This plate carries a dial gauge's gear train. Positions are in mm from its centre, seen from the dial. It lies in a case recess 51 mm across and 2 mm deep, over a 42 mm opening, held by M1.6 screws at radius 22.6 and 0, 120 and 240 degrees. Three shafts with 0.985 mm pivots run at (0, 0), (-3.5, -9.95) and (-3.5, 9.95). Posts with 2.53 mm pegs, 1.9 mm long, are pressed in from behind at (4.3, 0), (-15, 5), (-11, -0.8), (-15.4, -9.5) and (-15.28, 10.64), and a bracket takes M1.6 screws at (13, 7) and (13, -7). A dial is glued on the front. The lower shaft meshes with an upright rack on its right: in assembly it must draw back at least 0.5 mm and also move 0.1 mm closer. 20,000 a year.

Turning the plate about its centre moves the lower shaft sideways, because that shaft lies 9.95 mm below. So the adjustment needs no extra part: the three screw holes become slots, 1.8 mm wide. They allow 4 degrees clockwise, which draws the shaft back 0.69 mm, and 1 degree the other way, which brings it 0.17 mm closer.

The plate is stamped from brass C260, a good bearing for steel pivots. At 2 mm it fills the recess, and the 1.9 mm pegs end below its front, so the dial lies flat. Its diameter of 50.8 mm lets it turn in the recess.

Pivot and peg holes are drilled and reamed in a jig after stamping, since their spacing sets the gear meshes. Each 1 mm pivot hole opens at the front into a 2.6 mm countersink, which holds oil and keeps the dial's glue away. That leaves 1.2 mm of bearing.

The model, in CadQuery:

```python
"""Main plate."""

from math import cos, radians, sin, sqrt
import cadquery as cq

PLATE_T = 2
PLATE_D = 51
PLATE_PLAY = 0.2
SCREW, SCREW_FREE = 1.6, 1.8
PLATE_SCREW_R, PLATE_SCREW_ANGLES, SWING = 22.6, (0, 120, 240), 4
LOW_PILLARS, HIGH_PILLARS = [(4.3, 0), (-15, 5)], [(-11, -0.8), (-15.4, -9.5)]
PEG_D = 2.5
MODULE, WHEEL_TEETH, CENTRE_TEETH, CENTRE_SHIFT = 0.19, 100, 10, 0.5
MESH = MODULE * ((WHEEL_TEETH + CENTRE_TEETH) / 2 + CENTRE_SHIFT)
COUNTER_X = -3.5
COUNTER = (COUNTER_X, -sqrt(MESH**2 - COUNTER_X**2))  # rack pinion and small hand
TAKE_UP = (COUNTER_X, -COUNTER[1])
PIVOT_HOLE = 1
OIL_SINK = 2.6
COLLET_D = 3.6
HAIR_PITCH = 0.7
HAIR_TURNS = 7
HOOK_R = 0.3
HAIR_RADII = [COLLET_D / 2 + HOOK_R + k * HAIR_PITCH / 2 for k in range(2 * HAIR_TURNS)]
HAIR_ANGLE, HAIR_TAIL = 123, 9.5  # the hairspring's tail leads out to its stud, the fifth post, which stands clear of the wheel on the upper shaft
GUIDE_SCREWS = [(13, -7), (13, 7)]


def polar(radius, angle):
    return radius * cos(radians(angle)), radius * sin(radians(angle))


HAIR_END = polar(HAIR_RADII[0] + HAIR_TURNS * HAIR_PITCH, HAIR_ANGLE)
TAIL = polar(HAIR_TAIL, HAIR_ANGLE + 90)
STUD = (TAKE_UP[0] + HAIR_END[0] + TAIL[0], TAKE_UP[1] + HAIR_END[1] + TAIL[1])

PIVOTS, PEGS = [(0, 0), COUNTER, TAKE_UP], [*LOW_PILLARS, *HIGH_PILLARS, STUD]

# straight slots, from 1 degree before each screw to SWING degrees after it
SLOT_HALF_ANGLE = (SWING + 1) / 2
SLOT_R = PLATE_SCREW_R * cos(radians(SLOT_HALF_ANGLE))
SLOT_L = 2 * PLATE_SCREW_R * sin(radians(SLOT_HALF_ANGLE)) + SCREW_FREE

plate = (
    cq.Workplane("XY")
    .circle((PLATE_D - PLATE_PLAY) / 2)
    .extrude(PLATE_T)
    .faces(">Z")
    .workplane(origin=(0, 0, PLATE_T))
    .polarArray(SLOT_R, PLATE_SCREW_ANGLES[0] + (SWING - 1) / 2, 360, len(PLATE_SCREW_ANGLES))
    .slot2D(SLOT_L, SCREW_FREE, 90)
    .cutThruAll()
    .pushPoints(PEGS)
    .hole(PEG_D)
    .pushPoints(GUIDE_SCREWS)
    .hole(SCREW)
    .pushPoints(PIVOTS)
    .cskHole(PIVOT_HOLE, OIL_SINK, 90)
)

result = plate
```
